Openings in the outer side walls of a wet stone router need removable covers. Each opening is 840 x 120 mm with 20 mm corner radii, in 6 mm plate. From its centre, M5 threads lie at 0 and 435 mm to either side along the length, 75 mm above and below. On one side of the machine a cable tray hangs in front of the cover's upper edge, 10 mm off the wall, and screw heads must clear it too. Splashes and a passing trolley are all it meets. 240 a year.

With threads already in the wall, a flat sheet is enough. I laser-cut it from 2 mm DC01, 900 x 180 mm, so that it laps the opening by 30 mm on every side and the screws sit 15 mm in from its edges.

The cable tray decides against a folded rim or a dished panel. Sheet and button head together stand 2 + 2.75 = 4.75 mm off the wall, inside the 10 mm, though the tray has to come off before the upper screws behind it can be undone. The wall behind keeps the sheet flat, and six screws hold its long edges down, with 435 mm between them.

The holes are 5.5 mm. The corners are clipped by 10 mm at 45°, so that no sharp point is left at shin height. The panel is symmetrical both ways and fits any of the four openings either way up. Powder coat protects it from splashes.

CAD program (CadQuery, mm):

```python
"""Side panel."""

import cadquery as cq

CLEAR = {3: 3.4, 4: 4.5, 5: 5.5, 6: 6.6, 8: 9, 10: 11, 12: 13.5}  # ISO 273, medium
SHEET = 2
PANEL = (900, 180)
PANEL_CLIP = 10
PANEL_EDGE = 15


def row(count, pitch, middle=0):
    return [middle + (k - (count - 1) / 2) * pitch for k in range(count)]


PANEL_SCREWS = [(y, z) for y in row(3, PANEL[0] / 2 - PANEL_EDGE) for z in row(2, PANEL[1] - 2 * PANEL_EDGE)]

result = (
    cq.Workplane("YZ")
    .rect(*PANEL)
    .extrude(SHEET)
    .edges("|X")
    .chamfer(PANEL_CLIP)
    .copyWorkplane(cq.Workplane("YZ"))
    .pushPoints(PANEL_SCREWS)
    .circle(CLEAR[5] / 2)
    .cutBlind(SHEET)
)
```
